- Backbone of a turret truck's fork head: it hangs on the lift carriage, and an arm travels sideways along its front.
- Datum: the plate's middle, halfway between the upper and lower tracks.
- The arm is 178 wide and travels 1,335 between two end stops. Its tracks weld to the front, between 281 above and 281 below.
- Each end stop is held by three M16 screws into the plate's ends, at 200 below, 0 and 200 above. A laden run into the stop puts about 50 kN on one screw.
- Two carriage plates weld on behind, outer faces 204 to each side, from 276 below to 514 above.
- Hoses and cables pass through at height 0, up to 140 to each side.
- Screwed on behind: an I/O module by two M6 at 239 above, 137 to each side, and a height sensor by two M6 at 139 above, 290 and 370 to the right as seen from behind. Four M10 screws sit in the back at 180 above, 660 and 700 to each side.
- Load: 19 kN at the arm, 668 out and about 700 in front, plus a tilting moment of 13 kNm, which turns with the forks: to either side or forward.
- 20 a year.

Arm width plus travel gives the length: 178 + 1,335 = 1,513 mm. The height of 562 matches the tracks.

In its own plane the plate is very strong. At the carriage's edge it sees 19 x 0.46 + 13 = 22 kNm, which is 13 MPa. The load also hangs 0.7 m in front, which twists the plate. With the forks forward the tilting moment adds to this: 19 x 0.7 + 13 = 26 kNm. Even without the tracks' help that is about 140 MPa of shear, and S355 yields at some 200. The twist and the end screws set the thickness: in 31.75 mm, an M16 thread keeps 7.9 mm of steel on each side. A 19 mm plate would leave 1.5 mm, and the same twist would put some 390 MPa on it. The threads are 28 mm deep.

In the middle, 428 wide, the plate rises to 514 so that it backs the carriage plates over their full height. A 30 mm radius eases each inner corner of that step. Hoses pass through a 330 x 220 mm window with 30 mm corners, and a second window lies above it.

It is S355, plasma cut, then drilled and tapped, and suits welding to tracks and carriage.

The model, in CadQuery:

```python
"""Frame plate."""

import math
import cadquery as cq

PITCH = {3: 0.5, 4: 0.7, 5: 0.8, 6: 1.0, 8: 1.25, 10: 1.5, 12: 1.75, 16: 2.0, 20: 2.5}
T13 = 12.7
T32 = 31.75
FIELD_UNIT = (290, 60, 30)
OUTER_Y, NEST = 450, 82
CARRIAGE_Y = OUTER_Y - 3 * NEST
STAGE_Z = 130
FREE_PADS = (65, 775)
RAISED = 330  # the carriage stands this far above its lowest place
FRAME_Z = 761
FRAME_HALF = 281
CARRIAGE_PADS = [STAGE_Z + z + RAISED for z in FREE_PADS]
CARRIAGE_TOP = CARRIAGE_PADS[1] + 40
CARRIAGE_MODULE_Z = 1000
HEIGHT_SENSOR = (330, 900)
RACK_M = 5
TRAVERSE = 85 * math.pi * RACK_M  # 85 teeth
ARM_IN = 76.2
ARM_OUT = ARM_IN + T13
FRAME_Y = TRAVERSE / 2 + ARM_OUT
END_SCREWS = (-200, 0, 200)
END_THREAD = 16
END_THREAD_L = 28
FRAME_SCREWS = [(s * y, 180) for s in (-1, 1) for y in (660, 700)]


def symmetric(*points):
    """An outline given on one side of the sketch's upright axis."""
    return [*points, *[(-a, b) for a, b in reversed(points)]]


def window(y, z, w, h, r=6):
    return (
        cq.Workplane("YZ")
        .center(y, z)
        .rect(w, h)
        .extrude(T32, both=True)
        .edges("|X")
        .fillet(r)
    )


def tap(body, plane, points, way, d, depth):
    """Blind threads, with the core hole three pitches deeper."""
    core = round(d - PITCH[d] + 0.01, 1)
    for diameter, length in ((d, depth), (core, depth + 3 * PITCH[d])):
        body = body.cut(plane.pushPoints(points).circle(diameter / 2).extrude(way * length, combine=False))
    return body


def case_holes(w):
    return (8 - w / 2, w / 2 - 8)


result = (
    cq.Workplane("YZ")
    .polyline(
        symmetric(
            (FRAME_Y, -FRAME_HALF),
            (FRAME_Y, FRAME_HALF),
            (CARRIAGE_Y + 10, FRAME_HALF),
            (CARRIAGE_Y + 10, CARRIAGE_TOP - FRAME_Z),
        )
    )  # its middle backs the carriage plates
    .close()
    .extrude(T32 / 2, both=True)
    .edges("|X")
    .filter(lambda e: abs(e.Center().y) < FRAME_Y - 1 and 0 < e.Center().z < FRAME_HALF + 1)
    .fillet(30)
    .cut(window(0, 85, 330, 220, 30))  # hose way
    .cut(window(0, FRAME_HALF + 100, 260, 120, 40))
)

for s in (-1, 1):
    end = cq.Workplane("XZ", origin=(0, s * FRAME_Y, 0))
    result = tap(result, end, [(0, z) for z in END_SCREWS], s, END_THREAD, END_THREAD_L)
result = tap(result, cq.Workplane("YZ", origin=(T32 / 2, 0, 0)), FRAME_SCREWS, -1, 10, 18)

case_screws = [(a, CARRIAGE_MODULE_Z - FRAME_Z) for a in case_holes(FIELD_UNIT[0])]
case_screws += [(HEIGHT_SENSOR[0] + a, HEIGHT_SENSOR[1] - FRAME_Z) for a in case_holes(96)]
result = result.cut(cq.Workplane("YZ").pushPoints(case_screws).circle(6 / 2).extrude(T32, both=True))
```
